- Where: at the heel of a grab's tine, just above its pivot, between the tine's two side plates.
- What for: it closes the gap between them and completes the face that meets a fixed stop when the tine is fully open.
- Side plates: 25 mm thick and 110 mm apart, each with a 20 mm doubler outside. Their edges end upright, 30 mm inward of the pivot's axis and up to 162 mm above it.
- Stop: a 60 mm square bar that covers the heel from 112 mm above the axis upward.
- Hub: 160 mm outside diameter, round the pivot.
- Load: the opening ram turns the tine with 61 kN m, which the whole heel passes to the stop.
- Made 72 times a year, for outdoor use.

The stop's contact is centred 137 mm above the pivot, so the heel presses with 61 / 0.137 = 445 kN. Spread evenly, 110 of the heel's 200 mm width would put 245 kN on this plate. Even held at both sides, it would then bend at about 440 MPa, above the yield of S355.

It is therefore not meant as the main path. It sits flush with the edges of the side plates and doublers, which take the force in their own plane. As the plate gives slightly, they carry more. The plate keeps the sides apart and shuts scrap out.

A laser-cut rectangle of 20 mm S355 is enough: 109.7 mm wide to drop between the sides, and 76 mm high. It covers the full 50 mm of contact and ends 6.6 mm from the hub.

The model, in FreeCAD:

```python
"""Heel plate. Its face z = 0 meets the open stop; y runs down from the heel's top, 162 above the pivot's axis."""

import FreeCAD as App
import Part
from FreeCAD import Vector

FIT_UP = 0.15  # between welded plates that follow a cut or rolled edge
SIDE_OUTSIDE = 80
SIDE_T = 25
HEEL_PLATE_T = 20
HEEL_PLATE_H = 76
SIDE_INSIDE = SIDE_OUTSIDE - SIDE_T

half_width = SIDE_INSIDE - FIT_UP

result = Part.makeBox(2 * half_width, HEEL_PLATE_H, HEEL_PLATE_T, Vector(-half_width, 0, 0))
Part.show(result)
```
